Inside a robot's wrist a short upright shaft takes the drive from a bevel wheel down to a spur wheel. Heights are measured from the point where the bevel gears' axes meet.

The bevel wheel has an 8 mm bore and fills -6 to -17 mm; a 2 mm cross pin at -15 holds it. Two 8 x 22 x 7 ball bearings lie at -17 to -24 and -53 to -60; their inner rings are 12.5 mm across. The spur wheel has 68 teeth of module 1, stands 43 mm off the axis and covers -71 to -83. It is split: each half, the narrower 5.7 mm wide, takes one direction of turning.

Peak torque on the shaft is 3.2 N m, reversing, at up to 330 rpm in grease. Play at this mesh shows directly at the welding torch, so the teeth must run true. Build rate: 1,500 a year.

The centre distance leaves 18 teeth for the pinion. I make shaft and pinion one piece, as any play or runout in a joint between them would show at the torch. The teeth run from -70 to -84 and overlap the wheel by 1 mm at each end.

One half of the wheel takes the full 3.2 / 0.009 = 355 N, about 200 MPa at the tooth root. The pinion overhangs its bearing, which bends the 8 mm journal with 378 N x 23.7 mm / 50.3 mm³ = 178 MPa. Heat-treated 42CrMo4 carries both.

A 12 mm neck between teeth and journal gives the hob room to run out and stops the bearing by its inner ring only. The blank is turned, hobbed and cross-drilled. Only the teeth are hardened; the journal is then ground with the shaft held by the teeth's pitch line, so the two run true to each other.

CAD program (FreeCAD, mm):

```python
"""Layshaft."""

import math
import FreeCAD as App
import Part
from FreeCAD import Vector

SNUG_SMALL = 0.008
BACKLASH = 0.08  # off each hobbed tooth

SPUR_PINION = 18
BEVEL_WHEEL = 30
SPUR_Z = (-83, -71)
SLEEVE_Z = (-60, -17)
SHAFT_D = 8
BEVEL_PIN, BEVEL_CLOCK = 2, 90 + 180 / BEVEL_WHEEL  # each bevel gear is pinned one diameter from its back


def polar(r, degrees, z=0):
    return Vector(r * math.cos(math.radians(degrees)), r * math.sin(math.radians(degrees)), z)


def turned(profile):
    """A profile of (radius, height) points revolved about the z axis."""
    points = [Vector(r, 0, z) for r, z in profile]
    face = Part.Face(Part.makePolygon(points + points[:1]))
    return face.revolve(Vector(0, 0, 0), Vector(0, 0, 1), 360)


def gear_outline(module, teeth):
    """Involute teeth of 20 degrees, the first on the x axis."""
    pitch = module * teeth / 2
    base, root, tip = pitch * math.cos(math.radians(20)), pitch - 1.25 * module, pitch + module

    def half(r):
        roll = [math.tan(a) - a for a in (math.radians(20), math.acos(min(base / r, 1)))]
        return math.degrees((math.pi * module / 2 - BACKLASH) / (2 * pitch) + roll[0] - roll[1])

    start, edges = max(base, root), []
    for k in range(teeth):
        a = 360 * k / teeth
        if root < start:
            edges.append(Part.LineSegment(polar(root, a - half(root)), polar(start, a - half(start))).toShape())
        edges.append(Part.Arc(*(polar(r, a - half(r)) for r in (start, pitch, tip))).toShape())
        edges.append(Part.Arc(*(polar(tip, a + s * half(tip)) for s in (-1, 0, 1))).toShape())
        edges.append(Part.Arc(*(polar(r, a + half(r)) for r in (tip, pitch, start))).toShape())
        if root < start:
            edges.append(Part.LineSegment(polar(start, a + half(start)), polar(root, a + half(root))).toShape())
        edges.append(Part.LineSegment(polar(root, a + half(root)), polar(root, a + 360 / teeth - half(root))).toShape())
    return Part.Face(Part.Wire(edges))


edge = 0.3
tip_r, collar_r, shaft_r = SPUR_PINION / 2 + 1, 6, (SHAFT_D + SNUG_SMALL) / 2
bottom, shoulder, top = SPUR_Z[0] - 1, SPUR_Z[1] + 1, -6

# The blank stands 1 mm proud of the tooth tips, with its chamfers carried on outwards
blank = turned([
    (0, bottom),
    (tip_r - edge, bottom),
    (tip_r + 1, bottom + edge + 1),
    (tip_r + 1, shoulder - edge - 1),
    (tip_r - edge, shoulder),
    (collar_r, shoulder),
    (collar_r, SLEEVE_Z[0] - edge),
    (collar_r - edge, SLEEVE_Z[0]),
    (shaft_r, SLEEVE_Z[0]),
    (shaft_r, top - edge),
    (shaft_r - edge, top),
    (0, top),
])

# Spur teeth
gear = gear_outline(1, SPUR_PINION).extrude(Vector(0, 0, 20))
gear.translate(Vector(0, 0, SPUR_Z[0] - 4))
gaps = Part.makeCylinder(15, 16, Vector(0, 0, SPUR_Z[0] - 2)).cut(gear)

# Pin hole of the bevel gear
pin = Part.makeCylinder(BEVEL_PIN / 2, 10, polar(5, BEVEL_CLOCK, SLEEVE_Z[1] + BEVEL_PIN), polar(-1, BEVEL_CLOCK))

result = blank.cut(gaps).cut(pin).removeSplitter()
Part.show(result)
```
